Something soft is wanted between a quadcopter's battery and the cap that closes its bay, so that the battery neither rattles nor gets dented.

The battery is a 25 g pouch cell with an end face 28 wide and 9 high. The cap's inner wall lies 2.2 mm behind that face. Measured from the cell's centre, the power leads leave between 7.4 and 11.6 mm to one side, through a notch in the cap that begins at 7 mm. Keep clear of both.

A steady push of about 2 N holds the cell against its front stop. Cells vary a little in length and swell with age. The pad stays on the cap when the battery is changed. 3,000 a year.

The gap is 2.2 mm, so I take soft open-cell foam 3 mm thick and let the cap squeeze it by 0.8 mm. That leaves travel both ways: a short cell is still touched, and a long or swollen one only presses the foam further.

The pad is 14 × 7 mm with 1 mm corners. Two newtons over 98 mm² is about 20 kPa, gentle on a pouch. The foam must give that at a squeeze of 0.8 in 3 mm, or 27%. Common upholstery foam gives only some 3 kPa there, 0.3 N in all, so the sheet has to be a soft microcellular polyurethane, also open-cell, rated at about 20 kPa at 25% compression. Its 7 mm height lies within the cell's 9 mm end. Stuck 3 mm off centre, away from the leads, it ends 3 mm short of their notch.

Self-adhesive sheet cut on a steel-rule die keeps it on the cap.

CAD program (FreeCAD, mm):

```python
"""Battery pad."""

import FreeCAD as App
import Part
from FreeCAD import Vector

PAD_W = 14
PAD_L = 7
PAD_T = 3
PAD_R = 1

pad = Part.makeBox(PAD_W, PAD_L, PAD_T, Vector(-PAD_W / 2, -PAD_L / 2, 0))
corners = [
    e for e in pad.Edges
    if abs(e.BoundBox.ZLength - PAD_T) < 0.01
]
pad = pad.makeFillet(PAD_R, corners)

result = pad
Part.show(result)
```
